The body of a two-finger fruit gripper sits between side plates 50 mm apart. Take z from the tool flange, x the way the fingers open, y across. It starts at z 16, on a 74 x 50 mm block, and a flat cover closes it at 180.3. The plates' 2.9 mm tapping screws are at x ±23, z 94 and 154. A 28 mm gearmotor, 64 long, has its face at 156, a 12 mm nose and two M3 screws 22 apart. Two 55 mm ball rails lie at z 162, at (9.5, 13.5) and (-9.5, -13.5), with screws 20 mm apart; racks run above them from z 172. A 56 mm square board sits at y 14, centred at z 54. An M12 connector and a cable enter from +x. Fingers load it with 20 N at z 240. 30 a year.

One body has to hold motor, rails and board in line, with pockets from several sides. I print it in PA12 powder. Milling would take many set-ups, and a mould doesn't pay at 30 a year.

Below z 156 it is mainly two 3 mm walls, open toward both side plates, so motor and board go in sideways. The plates close it and carry the bending. Their screws bite into 8 mm bosses that run right across, tied to the walls by 4 mm ribs.

The head is a floor 6 mm thick, with the motor below and the rails on top, so pinion and racks take their places from one piece. Twenty newtons 78 mm above the rails' seats is 1.56 N m. Along a rail that is 78 N on a screw 20 mm from the next. Across it is worse: the rail is 9 mm wide and tips on its edge, 4.5 mm from the screws, which makes 347 N. Even one tapping screw holds that in the floor: 4 mm of full thread round a 2.3 mm hole, at 25 MPa in shear, gives about 720 N. The board stands on posts in front of a 2.5 mm web.

CAD program (build123d, mm):

```python
"""Gripper base."""

import math
from functools import cache
from build123d import *

CLEAR = {3: 3.4, 4: 4.5, 5: 5.5, 6: 6.6, 8: 9, 10: 11}
BOARD_MARGIN = 4
GRIP_H = 74
GRIP_W = 50
ADAPTER_L = 16
GRIP_SCREWS = [(x, z) for x in (-23, 23) for z in (94, 154)]
MOTOR_Z = 156
MOTOR_HOLES = 22
MODULE = 1
PINION_TEETH = 18
RACK_Z = 172
RACK_T = 8
RACK_W = 16
PINION_R = MODULE * PINION_TEETH / 2
GUIDE_RAIL = (55, 9, 6.5)
GUIDE_PITCH = 20
CARRIAGE = (29, 20, 10)
GUIDE_X = 9.5
GUIDE_Y = 13.5
GUIDE_Z = RACK_Z - CARRIAGE[2]
GUIDE_SCREWS = [(GUIDE_X + k * GUIDE_PITCH, GUIDE_Y) for k in (-1, 0, 1)]
COVER_SCREWS = ((27, -2), (-27, 2))
COVER_Z = RACK_Z + RACK_T + 0.3
GRIP_BOARD, GRIP_BOARD_AT = (56, 56), (14, 54)
HOSE_END = (-6, 56)
UP, DOWN = (Align.CENTER, Align.CENTER, Align.MIN), (Align.CENTER, Align.CENTER, Align.MAX)


def corners(w, h, at=(0, 0)):
    return [(at[0] + x * w / 2, at[1] + y * h / 2) for x in (-1, 1) for y in (-1, 1)]


def facing(origin, z, x=None):
    """A place whose z axis points the given way."""
    return Plane(origin, x_dir=x, z_dir=z).location


def block(x0, x1, y0, y1, z0, z1, mode=Mode.ADD):
    with Locations((x0, y0, z0)):
        Box(x1 - x0, y1 - y0, z1 - z0, align=Align.MIN, mode=mode)


def drill(places, d, depth):
    with Locations(*places):
        Cylinder(d / 2, depth, align=DOWN, mode=Mode.SUBTRACT)


def boss(places, d, height):
    with Locations(*places):
        Cylinder(d / 2, height, align=UP)


def board_holes(size, at=(0, 0)):
    return corners(size[0] - 2 * BOARD_MARGIN, size[1] - 2 * BOARD_MARGIN, at)


def across(x, z, side):
    """A place on the gripper's side, between base and side plate."""
    return facing((x, side * GRIP_W / 2, z), (0, side, 0))


def rack_lane(grow):
    return PINION_R - MODULE - grow, PINION_R - MODULE + RACK_W + grow


GRIP_BOARD_FACE = facing((0, GRIP_BOARD_AT[0], GRIP_BOARD_AT[1]), (0, -1, 0), (0, 0, 1))
HOSE_FACE = facing((GRIP_H / 2, *HOSE_END), (1, 0, 0), (0, 1, 0))


@cache
def make_gripper_base():
    """The walls at x = -37 and 37, the web for the board, and the head that carries the racks' guides."""
    h, w, web, bay = GRIP_H / 2, GRIP_W / 2, GRIP_BOARD_AT[0] + 4, GUIDE_RAIL[0] / 2 - GUIDE_X + 0.5
    with BuildPart() as part:
        block(-h, h, -w, w, ADAPTER_L, COVER_Z)
        block(3 - h, h - 3, -w, w, ADAPTER_L, MOTOR_Z, Mode.SUBTRACT)
        block(-h, h, web, web + 2.5, ADAPTER_L + 6, GRIP_BOARD_AT[1] + GRIP_BOARD[0] / 2 + 2)
        posts = [GRIP_BOARD_FACE * Pos(x, y, 0) for x, y in board_holes(GRIP_BOARD)]
        boss([at * Pos(0, 0, -10) for at in posts], 7, 10)
        drill(posts, 2.3, 10)
        for x, z in GRIP_SCREWS:
            boss([facing((x, -w, z), (0, 1, 0))], 8, GRIP_W)
            block(*sorted((x, math.copysign(h, x))), -w, w, z - 2, z + 2)
        drill([across(x, z, side) for x, z in GRIP_SCREWS for side in (-1, 1)], 2.3, 12)
        for turn in (Pos(), Rot(0, 0, 180)):
            with Locations(turn):
                block(-h, h, rack_lane(0.5)[0], w, RACK_Z - 0.5, COVER_Z, Mode.SUBTRACT)
                block(-bay, h, GUIDE_Y - CARRIAGE[1] / 2 - 0.5, w, GUIDE_Z, COVER_Z, Mode.SUBTRACT)
                drill([(x, y, GUIDE_Z) for x, y in GUIDE_SCREWS], 2.3, 10)
        block(-bay, bay, -w, w, GUIDE_Z, COVER_Z, Mode.SUBTRACT)
        drill([(0, 0, COVER_Z)], 12.3, COVER_Z - MOTOR_Z)
        for way in (-1, 1):
            drill([(way * MOTOR_HOLES / 2, 0, COVER_Z)], 6.4, COVER_Z - MOTOR_Z - 4)
            drill([(way * MOTOR_HOLES / 2, 0, COVER_Z)], CLEAR[3], COVER_Z - MOTOR_Z)
        drill([(x, y, COVER_Z) for x, y in COVER_SCREWS], 2.3, 11)
        drill([facing((h, 0, ADAPTER_L + 18), (1, 0, 0))], 12, 3)  # cable way
        drill([HOSE_FACE], 12.3, 3)
    return part.part


result = make_gripper_base()
```
